Two 8 mm columns guide the moving slider of a tape-sealing unit, and this piece ties their upper ends together so that they keep their 38 mm spacing and the slider's ball bushes run freely. The columns stand 40.5 mm out from the line of the tape's pockets and end 71 mm above the rail's top, each with an M3 thread; below, the raised slider's rod reaches 69.5 mm. Three M4 cap screws on the slider, with 7 mm heads, 18 mm out from the line, one midway between the columns and one 25 mm to each side, shift up to 1.25 mm across the tape when the seam is set and must be reached from above with the unit assembled. The sealing force does not pass through this piece, a hood opening leaves 66 mm along the tape and 80 mm above the rail's top, and 80 are needed a year.

The piece is a tie with no sealing force in it, so a 6 mm plate of milled and anodised 6061-T6 is enough. Lying flat on the columns it ends 77 mm above the rail, 3 mm under the hood's opening, and it needs no hole for the rod, which stops 1.5 mm below. Counterbores 3 mm deep sink the M3 heads flush and leave 3 mm of plate under them.

The outline follows the three setting screws. The plate is 62 mm wide only from 27 mm outward. Nearer the tape it narrows to a 36 mm tongue, so the outer two screws lie in the open, 3.5 mm clear of the tongue's sides. The middle screw is reached through a slot in the tongue, 10 mm wide for the 7 mm head and 21 mm long across the tape, more than the setting needs. The inside corners have 2.5 mm radii, which an end mill leaves.

The model, in build123d:

```python
"""Sealer top. Its underside lies on z = 0, 71 mm above the rail's top; y runs outward from the line of the tape's pockets."""

from functools import cache
from build123d import *

UP = (0, 0, 1)
LEFT = (-1, 0, 0)
RIGHT = (1, 0, 0)
FRONT = (0, -1, 0)
BACK = (0, 1, 0)
BELOW = (Align.CENTER, Align.CENTER, Align.MAX)
CUT = Mode.SUBTRACT
DRILL_POINT = 0.3  # of 118 degrees, in diameters
CLEAR = {3: 3.4, 4: 4.5, 5: 5.5, 6: 6.6, 8: 9, 10: 11}
COUNTERBORE = {3: 6, 4: 8, 5: 10, 6: 11, 8: 15, 10: 17}
SEAL_W = 62
SEAL_REACH = 53.5
COLUMNS = [(-19, 40.5), (19, 40.5)]
SEAL_TOP_T = 6
SEAL_INNER = 2.5
SEAL_STEP = 27
SEAL_TONGUE = 36
COLUMN_SINK = 3
SHELF_SCREWS = [(-25, 18), (0, 18), (25, 18)]
TOP_SLOT = (21, 10)


def seat(point, out):
    """A place at a point, with z along out; y stays upright where it can."""
    across = {LEFT: FRONT, RIGHT: BACK, BACK: LEFT}.get(out, RIGHT)
    return Location(Plane(origin=point, x_dir=across, z_dir=out))


def seats(points, out):
    return [seat(point, out) for point in points]


def level(points, z, out=UP):
    return seats([(x, y, z) for x, y in points], out)


def drill(places, d, depth, pointed=False):
    with Locations(*places):
        Cylinder(d / 2, depth, align=BELOW, mode=CUT)
        if pointed:
            with Locations((0, 0, -depth)):
                Cone(0, d / 2, DRILL_POINT * d, align=BELOW, mode=CUT)


def clear(places, thread, depth, sink=0):
    """Clearance holes, counterbored for cap screws if sink is given."""
    drill(places, CLEAR[thread], depth)
    if sink:
        drill(places, COUNTERBORE[thread], sink)


@cache
def make_sealer_top():
    with BuildPart() as top:
        with BuildSketch() as outline:
            with Locations((0, SEAL_REACH)):
                Rectangle(SEAL_W, SEAL_REACH - SEAL_STEP, align=(Align.CENTER, Align.MAX))
                Rectangle(SEAL_TONGUE, SEAL_REACH - SEAL_INNER, align=(Align.CENTER, Align.MAX))
            fillet(outline.vertices().group_by(Axis.Y)[1].sort_by(Axis.X)[1:3], 2.5)
            with Locations(SHELF_SCREWS[1]):
                SlotOverall(*TOP_SLOT, rotation=90, mode=CUT)
        extrude(amount=SEAL_TOP_T)
        clear(level(COLUMNS, SEAL_TOP_T), 3, SEAL_TOP_T, COLUMN_SINK)
    return top.part


result = make_sealer_top()
```
